An arm of a folding drone swings by hand through up to 112° on two fixed steel pins, 5.97 mm in diameter, and needs a bearing in each of its two aluminium ears. The ear is 3.7 mm thick, has an 8.00 mm hole and a rounded end of 8 mm radius; between it and the fork's cheek are 1.3 mm, of which a disc spring of 12.5 x 6.2 mm takes 0.8 and presses on the bearing with 600 N, to brake the fold. Wires pass the ear's inner face, so nothing may stand out there; it works outdoors without upkeep, and 400 are needed a year.

The spring's 600 N would soon score bare aluminium, so the bearing needs a flange as well as a barrel. Phosphor bronze runs on steel with little grease and doesn't rust.

The flange is 13 mm across, just wider than the spring, and stays inside the ear's 16 mm round end. Its 0.5 mm thickness fills what the spring leaves of the gap. The barrel is 8.03 mm for a press fit in the 8.00 hole and 3.7 mm long, so it ends flush with the ear and can't chafe the wires. A taper over its last 0.4 mm starts it in the hole.

Bore, barrel and flange are turned and reamed from rod in one chucking and then parted off, which keeps the flange square to the bore. The bore is 6.00 mm before pressing, 0.03 over the pin.

CAD program (build123d, mm):

```python
"""Hinge bush."""

from build123d import *

WASHER = 0.5
PIN_D = 6
BUSH_D = 8
BUSH_FLANGE = 13
ADD = Mode.ADD
UP = (0, 0, 1)


def outline(points, r=0):
    """A sketch of a polygon; a third number on a point is that corner's own radius."""
    turning = sum(a[0] * b[1] - b[0] * a[1] for a, b in zip(points, [*points[1:], points[0]]))
    with BuildSketch() as sketch:
        Polygon(*[p[:2] for p in points][::1 if turning > 0 else -1], align=None)
        for p in points:
            if radius := p[2] if len(p) > 2 else r:
                fillet(sketch.vertices().sort_by_distance((*p[:2], 0))[0], radius)
    return sketch.sketch


def turned(profile, at=(0, 0, 0), way=UP, mode=ADD):
    """Revolves a profile of (diameter, height) points."""
    face = Plane(at, z_dir=way).location * (Plane.XZ * outline([(p[0] / 2, *p[1:]) for p in profile]))
    revolve(face, Axis(at, way), mode=mode)


BUSH_TURNED = [(BUSH_FLANGE, 0), (BUSH_FLANGE, WASHER), (BUSH_D + 0.03, WASHER), (BUSH_D + 0.03, 3.8), (BUSH_D - 0.5, 4.2)]

with BuildPart() as bush:
    turned([(PIN_D, 0), *BUSH_TURNED, (PIN_D, BUSH_TURNED[-1][1])])

result = bush.part
```
